- Joins nine outlet contacts of one pole and carries up to 16 A. One shape serves line, neutral and earth.
- Datum (mm): lowest contact tail for length; the outlets' plastic back for depth.
- Tails: 0.6 thick, square to the rail, 7 deep, at 0, 33.5, 67, 142.5, 176, 209.5, 290.5, 324, 357.5; soldered. Tails of other poles, also 7 deep, lie between them.
- Plastic combs hold the rail on edge in slots 1.1 wide, with floors 11.8 deep.
- 12 AWG wires are hooked on and soldered at 90, 234, 262 and 362.5.
- Live tags of other outlets end 9 deep at about 106 and 250, in front of the earth rails; hooked wires make them thicker.
- Insulating film lies 22.3 deep.
- Up to 45 °C outside the case, no air flow.
- 60,000 a year.

Tinned copper, 0.8 x 8.5 mm, carries 16 A at 2.4 A/mm². A compound die pierces and blanks each rail, 369 mm long, in one stroke.

Nine fingers, 5 mm wide and 8 mm long, reach down to the tails. Each ends in a fork, 1 mm wide and 3 mm deep, that straddles its tail and holds the solder. The tips stay 4 mm off the plastic, out of the worst heat, and the rail's body passes 5 mm behind the tails of the other poles.

Four eyes of 2.8 mm let the wires be hooked through before soldering. Beside an eye 5.7 mm of width remains, at 3.5 A/mm², the highest in the rail.

Without a relief, an earth rail would pass 3 mm behind the live tags. Two reliefs, 14 mm long and 2.5 mm deep, make that 5.5 mm, at 3.3 A/mm². All rails have them, so one die is enough.

CAD program (CadQuery, mm):

```python
"""Bus rail. One pole of one column, along all three banks. Its forks straddle nine tails, 4 clear of the plastic.

The lowest tail is at x = 26. The finger tips are on y = 0, 4 behind the outlets' plastic back; +y runs deeper.
"""

import cadquery as cq

C19_Z = (272, 128)
C20_PINS = {"L": (6.5, 4), "N": (-6.5, 4), "E": (0, -4)}
C19_PINS = {pole: (-x, y) for pole, (x, y) in C20_PINS.items()}
BANK_Z = (350, 202, 59.5)
ROW = 33.5
RAIL_T, RAIL_W, FINGER_W, FINGER_L, FORK_W, FORK_D, RAIL_CORNER = 0.8, 8.5, 5, 8, 1, 3, 0.5
FINGERS = sorted(z + row * ROW for z in BANK_Z for row in (-1, 0, 1))
RAIL_ENDS = (FINGERS[0] - FINGER_W / 2, FINGERS[-1] + 9)
EYE_D, EYE_Y = 2.8, FINGER_L + RAIL_W / 2  # a core of 12 AWG is hooked through, clinched and soldered
FEED_EYE, LINK_EYE, C19_EYES = RAIL_ENDS[1] - 4, C19_Z[0] + 16, [z - 12 for z in C19_Z]
EYES = [FEED_EYE, LINK_EYE, *C19_EYES]
RELIEF_L, RELIEF_D = 14, 2.5  # keep the earth rails clear of the wires that are hooked round the live C19 tags
RELIEFS = [z + C19_PINS["L"][1] for z in C19_Z]
FROM_EDGE = (True, False, True)

fingers = cq.Workplane("XY").pushPoints([(x, 0) for x in FINGERS]).box(FINGER_W, FINGER_L, RAIL_T, centered=FROM_EDGE)
forks = cq.Workplane("XY").pushPoints([(x, 0) for x in FINGERS]).box(FORK_W, FORK_D, RAIL_T, centered=FROM_EDGE)
reliefs = (
    cq.Workplane("XY")
    .pushPoints([(x, FINGER_L) for x in RELIEFS])
    .box(RELIEF_L, RELIEF_D, RAIL_T, centered=FROM_EDGE)
)
eyes = cq.Workplane("XY").pushPoints([(x, EYE_Y) for x in EYES]).circle(EYE_D / 2).extrude(RAIL_T, both=True)

rail = (
    cq.Workplane("XY", origin=(RAIL_ENDS[0], FINGER_L, 0))
    .box(RAIL_ENDS[1] - RAIL_ENDS[0], RAIL_W, RAIL_T, centered=(False, False, True))
    .union(fingers)
    .cut(forks)
    .cut(reliefs)
    .edges("|Z")
    .filter(lambda e: abs(e.Center().y - FORK_D) > 0.01)
    .fillet(RAIL_CORNER)
    .cut(eyes)
)

result = rail
```
